- Upright bus conductor of a 1200 A switchboard. It serves as phase A, B or C.
- Heights in mm below the top support's screw; offsets from the bar's centreline, right positive.
- Supports: M6 screws on the centreline at 0, 352.7, 702.0, 981.4 and 1330.6; seats 64.1 wide and 60 high.
- Breaker rows, with phase A one pitch above the row and C one below:
  - 108.3, 1225.9 (pitch 69.85): two M10, 26 apart in height, at +14
  - 300.4, 405.1, 509.9 (pitch 34.9): M8; A −14, B 0, C +14
  - 632.1, 771.8 (pitch 46): M10 at +14
  - 911.5, 1051.2 (pitch 46): A, M16 riser at 0; B and C, M10 at +14
- 1200 A continuous, at most 65 K rise in a 40 °C room.
- Fault: 43 kN/m sideways.
- 12,000 a year.

Current all day and a fault for a few cycles size this bar. I saw it from 63.5 x 12.7 mm copper, then drill, tap and tin it. That gives 1200/806 = 1.49 A/mm². Half the thickness would double the heat and leave an M10 only four turns of thread; here it has eight.

Every bar is tapped for all three phases: 22 M10, nine M8 and two M16. Each position uses eleven of them, but one part then serves everywhere. The price is 1200/((63.5 − 16) × 12.7) = 2.0 A/mm² beside an M16 hole.

The width lies in the direction of the fault force. A 353 mm span sees 43 × 0.353²/8 = 0.67 kN m, or about 96 MPa beside an M10 hole.

The five support holes are 7.5 mm. Warmed by 65 K, each end moves 17 × 10⁻⁶ × 665 × 65 = 0.73 mm from the middle, and the M6 screws leave 0.75 mm. The bar is 1394.6 mm long, so it covers the outer seats fully.

The model, in build123d:

```python
"""Phase bar. Tapped for every pole, so that the three bars are alike.

The origin is the middle of the back face, with X to the right, Y up and Z to the front. The top support's screw is at Y = 665.3.
"""

from collections import defaultdict
from math import radians, sin
from types import SimpleNamespace as Sizes
from build123d import *

INCH = 25.4
MODULE = 1.375 * INCH
SIDES = (-1, 1)
BOX_H = 2292
STACK = 50
STACK_TOP = (BOX_H + STACK * MODULE) / 2
DECK_T = 9.53
LINER_T = 0.25
BAR_W, BAR_T, BAR_PITCH, BAR_END = 63.5, 12.7, 95.25, 32
SUPPORTS = (6.9, 17, 27, 35, 45)  # in modules from the top of the stack
BOLT_OFFSET = 14
TRIP_BAR = (25, 18)
BRIDGE = 35
LEVER_T = 3.5
SPRING_TILT = 9.5
RECOCKED = 16
THROW = 16.5
CAM_W = 2.6
PLAY = 0.1
FACE_D = 267  # the breakers' faces stand just proud of their covers
LUG_TIER = 31.75


class Frame(Sizes):
    """One size of three-pole breaker: X from line to load end with 0 at the handle, Z from its back."""

    def __init__(self, **sizes):
        super().__init__(**sizes)
        self.poles = (self.pitch, 0, -self.pitch)
        self.walls = [s * self.pitch / 2 for s in SIDES]
        self.parting = self.axis + TRIP_BAR[1] * self.k
        self.strap_top, self.load_top = self.floor + self.strap_t, self.floor + self.load_t
        self.lever_top = self.parting + (LEVER_T * self.k if self.sensor else 0)
        self.reset = RECOCKED if self.sensor else THROW
        self.inside = self.pitch + self.chamber
        self.cams = [s * (self.cheek + self.sheet + 0.2 + CAM_W * self.k / 2) for s in SIDES]
        self.trip_seat = ((TRIP_BAR[0] + self.trip_arm) * self.k, 1.9 * self.k - self.inside)
        self.back = FACE_D - self.depth
        self.deck = self.back - LINER_T - DECK_T
        self.spring_reach = BRIDGE - (self.main_spring[0] / 2 * sin(radians(SPRING_TILT)) + PLAY) / self.k

    def point(self, p, y=0):
        return p[0] * self.k, y, self.axis + p[1] * self.k

    def scaled(self, origin, *points):
        return [((x - origin[0]) * self.k, (z - origin[1]) * self.k) for x, z in points]


SMALL = Frame(
    name="Small", amps=150, k=1, pitch=MODULE, width=104, depth=89, ends=(-83, 69), cavity=(-57, 41), chamber=14.5, pocket=11,
    wall=3, floor=8, axis=30, shield=40, handle_w=25, bosses=[(-63.5, MODULE / 2), (-15, 23.5), (36.5, 23.5)], boss=7.5, case_screw=(2.9, 16), screw_seat=8,
    mount=58, mount_screw=(4, 70), sheet=1.52, yoke_t=1.52, link=1.9, pin=3, cheek=9.7, housing=6.5, frame_screw=(3, 6),
    pins=dict(frame=22, yoke=26, knee=18, link=5, arm=12), trunnion=6, anchor=-8, peg=4, wipe=3.5,
    main_spring=(6.4, 1.25), spring_y=6.15, contact_spring=(6, 1.1, 11), trip_spring=(3, 0.3, 9), trip_arm=10,
    terminal=-72, bolt=6, bolt_length=16, block=(15.9, 18), strap_t=3.04, load_t=3.04, line_w=16, load_w=12.7, shunt=(12, 5, 1), loop=(15.7, 12), weld=24.9,
    contact=-40, tip=(8, 4.5, 2), arm_t=4.76, fingers=(0,), lug_x=54, lug=(18, 18, 28), bore=13, wire_screw=12, lug_bolt=None,
    chute=12.5, chute_end=-35.5, chute_top=49, plate_t=1.21, plate_z=14, plate_pitch=3, notch=-47.5,
    sensor=None, partition=(), levers=[], button_d=4)
MEDIUM = Frame(
    name="Medium", amps=400, k=1.25, pitch=46, width=139, depth=109, ends=(-126, 131), cavity=(-82, 90.5), chamber=20, pocket=16.5,
    wall=3.5, floor=10, axis=35, shield=45, handle_w=35, bosses=[(-72, 23), (97, 23)], boss=9.6, case_screw=(4.8, 25), screw_seat=12,
    mount=118, mount_screw=(5, 80), sheet=1.9, yoke_t=2.66, link=2.66, pin=4, cheek=14.2, housing=10, frame_screw=(4, 8),
    pins=dict(frame=32, yoke=36, knee=28, link=6, arm=20), trunnion=7.5, anchor=-7, peg=6, wipe=2.8,
    main_spring=(10.2, 2), spring_y=8.75, contact_spring=(10, 1.8, 16), trip_spring=(4, 0.4, 11), trip_arm=7.5,
    terminal=-107, bolt=8, bolt_length=25, block=(25.4, 25.4), strap_t=6.35, load_t=6.35, line_w=25.4, load_w=25.4, shunt=(24, 6, 2), loop=(31, 35), weld=43.5,
    contact=-50, tip=(13, 7.8, 2.5), arm_t=7.94, fingers=(0,), lug_x=111, lug=(LUG_TIER, 30, 50.8), bore=22, wire_screw=20, lug_bolt=(6, 20),
    chute=17, chute_end=-47, chute_top=64.5, plate_t=1.9, plate_z=20, plate_pitch=4, notch=-61,
    sensor=Sizes(x=69, bar=25.4, stack=20, limb=6, window=19, coil=10, leads=(110, 90, 90)), partition=(45.2, 47.7),
    levers=[(64, 0), (52.5, -28)], bail=29.2, kick=25, button_d=7, board_rests=[(64, 12.5), (84, -11)])
LARGE = Frame(
    name="Large", amps=800, k=1.5, pitch=2 * MODULE, width=209, depth=140, ends=(-205, 201), cavity=(-124, 123), chamber=30, pocket=28.5,
    wall=5, floor=13, axis=51, shield=46, handle_w=52, bosses=[(-76, 35), (47, 45), (140, 35)], boss=12.5, case_screw=(4.8, 25), screw_seat=12,
    mount=186, mount_screw=(6, 100), sheet=2.66, yoke_t=3.04, link=3.04, pin=6, cheek=20.5, housing=17.5, frame_screw=(5, 10),
    pins=dict(frame=45, yoke=55, knee=40, link=8, arm=35), trunnion=10, anchor=-10, peg=10.5, wipe=2.1,
    main_spring=(15.3, 2.8), spring_y=12.4, contact_spring=(16, 3, 21), trip_spring=(5, 0.5, 14), trip_arm=10,
    terminal=-178, bolt=12, bolt_length=35, block=(38.1, 44.45), strap_t=12.7, load_t=12.7, line_w=44.45, load_w=44.45, shunt=(34, 10, 2), loop=(46, 51), weld=57,
    contact=-66, tip=(20, 24, 3), arm_t=25, fingers=(0,), lug_x=148, lug=(2 * LUG_TIER, 54, 88), bore=22, wire_screw=20, lug_bolt=(10, 35),
    chute=26.5, chute_end=-58, chute_top=106, plate_t=2.66, plate_z=30.5, plate_pitch=5.5, notch=-84,
    sensor=Sizes(x=92, bar=44.45, stack=26, limb=7.5, window=32, coil=16, leads=(140, 110, 105)), partition=(57.8, 61.2),
    levers=[(78, 0), (66, -32), (78, -58)], bail=26.6, kick=35, button_d=7, board_rests=[(83, 14.5), (114, -18)])
MAIN = Frame(**vars(LARGE) | dict(amps=1200, fingers=(-8.3, 0, 8.3), contact_spring=(6.5, 1.3, 13)))
SMALL_FACE = Sizes(
    name="Small", frame=SMALL, field=(-59, 43.5, 86), window=(-17, 17, 10), surround=(-19, 23, 28, -0.5), grip=(7, 9, 12),
    screws=SMALL.bosses, screw_well=6, holes=[(-16, 35, 3), (-56, 40, 2.5)], lids=[(-8, 29, 15.5, 41)], panel=None, socket=None,
    button=(37.5, 39), dials=[], port=None, door=(40.5, 0, 2, 8), board=None, locks=[(51, 0)], gap=0.7)
MEDIUM_FACE = Sizes(
    name="Medium", frame=MEDIUM, field=(-85, 89, 115), window=(-26, 26, 30), surround=(-42, 32, 44, -1.5), grip=(18, 28, 22),
    screws=MEDIUM.bosses, screw_well=6, holes=[(53, 50, 4), (85, 41, 3)], lids=[], panel=(45, 82, 118), socket=None,
    button=MEDIUM.levers[1], dials=[(54.5, y) for y in (19, 4, -11)], port=(78, 50), door=None, board=(48.5, 88.5, 110, 76), locks=[(-93, 0)], gap=2)
LARGE_FACE = Sizes(
    name="Large", frame=LARGE, field=(-100, 108, 184), window=(-31, 31, 44), surround=(-39, 42, 54, -2), grip=(22, 42, 26),
    screws=LARGE.bosses[:2], screw_well=10, holes=[(68, 62, 4), (97, 33, 3)], lids=[], panel=(61, 105, 170), socket=None,
    button=LARGE.levers[1], dials=[(71, y) for y in (23, 5, -13)], port=(93, 64), door=None, board=(62.5, 119.5, 160, 98),
    locks=[(-108, 0), (114, 35), (114, -35)], gap=3)
MAIN_FACE = Sizes(
    name="Main", frame=MAIN, field=(-156, 102, 186), window=(-32, 29, 42), surround=(-48, 47, 78, 8), grip=(14, 40, 22),
    screws=LARGE.bosses[::2], screw_well=12, holes=[(-24, 74, 4), (-17, 65, 4), (-24, 56, 4)], lids=[], panel=None, socket=(4, 14, 2),
    button=LARGE.levers[2], dials=[(75, y) for y in (39, 22, 5, -12)] + [(88, y) for y in (39, 5, -12)],
    port=(93, 72), door=(78, -39, 10, 18), board=(62.5, 119.5, 160, 98), locks=[], gap=3)
MAIN_ROW = Sizes(name="Main", modules=6, face=MAIN_FACE, x=31.5, twin=False, link=(9.53, 57.15, 12), bolt=(10, 25), bolts=(-13, 13))
TWIN_ROW = Sizes(name="Twin", modules=3, face=SMALL_FACE, x=122.5, twin=True, link=(6.35, 19.05, 8), bolt=(8, 20), bolts=(0,))
LEFT_ROW = Sizes(name="Left", modules=4, face=MEDIUM_FACE, x=-42.5, twin=False, link=(6.35, 31.75, 8), bolt=(10, 20), bolts=(0,))
RIGHT_ROW = Sizes(name="Right", modules=4, face=MEDIUM_FACE, x=-BAR_PITCH - MEDIUM.terminal, twin=False, link=(6.35, 31.75, 8), bolt=(10, 20), bolts=(0,))
LARGE_ROW = Sizes(name="Large", modules=6, face=LARGE_FACE, x=-21.5, twin=False, link=(9.53, 50.8, 12), bolt=(10, 25), bolts=(-13, 13))
NEUTRAL_ROW = Sizes(name="Neutral", modules=7, face=None)
FILLER_ROW = Sizes(name="Filler", modules=1, face=None)
SPARE_ROW = Sizes(name="Spare", modules=5, face=None)
ON, OFF = True, False
ROWS = [(NEUTRAL_ROW, ()), (MAIN_ROW, (ON,)), (FILLER_ROW, ()), (TWIN_ROW, (ON, ON)), (TWIN_ROW, (ON, OFF)), (TWIN_ROW, (ON, ON)),
        (LEFT_ROW, (OFF,)), (LEFT_ROW, (OFF,)), (RIGHT_ROW, (OFF,)), (RIGHT_ROW, (OFF,)), (LARGE_ROW, (OFF,)), (SPARE_ROW, ())]
PHASES = {"A": -1, "B": 0, "C": 1}  # left bar to upper pole
RISER_BOLT = 8
RISER_FOOT = (16, 12)


def level(modules):
    """Height above the floor of a line in the stack."""
    return STACK_TOP - modules * MODULE


ROW_LEVELS = [level(sum(r.modules for r, _ in ROWS[:n]) + row.modules / 2) for n, (row, _) in enumerate(ROWS)]
BREAKER_ROWS = [(row, z) for (row, _), z in zip(ROWS, ROW_LEVELS) if row.face]
BAR_MIDDLE = level((SUPPORTS[0] + SUPPORTS[-1]) / 2)


def row_sides(row):
    """The left breaker of a twin row is turned end for end."""
    return SIDES if row.twin else (1,)


def terminals(row):
    return [s * (row.x + row.face.frame.terminal) for s in row_sides(row)]


def bus_side(row, phase):
    """The side of its bar on which a connector is bolted; 0 where it stands on a round riser."""
    offset = PHASES[phase] * BAR_PITCH - sum(terminals(row)) / len(terminals(row))
    return 0 if abs(offset) < 1 else 1 if offset > 0 else -1


UP = (Align.CENTER, Align.CENTER, Align.MIN)
CUT = Mode.SUBTRACT


def holes(points, diameter, z0, z1):
    with Locations(*((x, y, z0) for x, y in points)):
        Cylinder(diameter / 2, z1 - z0, align=UP, mode=CUT)


taps = defaultdict(list)
for row, z in BREAKER_ROWS:
    for phase, n in PHASES.items():
        side = bus_side(row, phase)
        thread = row.bolt[0] if side else RISER_BOLT if row.twin else RISER_FOOT[0]
        taps[thread] += [(side * BOLT_OFFSET, z - BAR_MIDDLE - n * row.face.frame.pitch + y) for y in row.bolts]
with BuildPart() as bar:
    Box(BAR_W, (SUPPORTS[-1] - SUPPORTS[0]) * MODULE + 2 * BAR_END, BAR_T, align=UP)
    for thread, points in taps.items():
        holes(points, thread, 0, BAR_T)
    holes([(0, level(n) - BAR_MIDDLE) for n in SUPPORTS], 7.5, 0, BAR_T)

result = bar.part
```
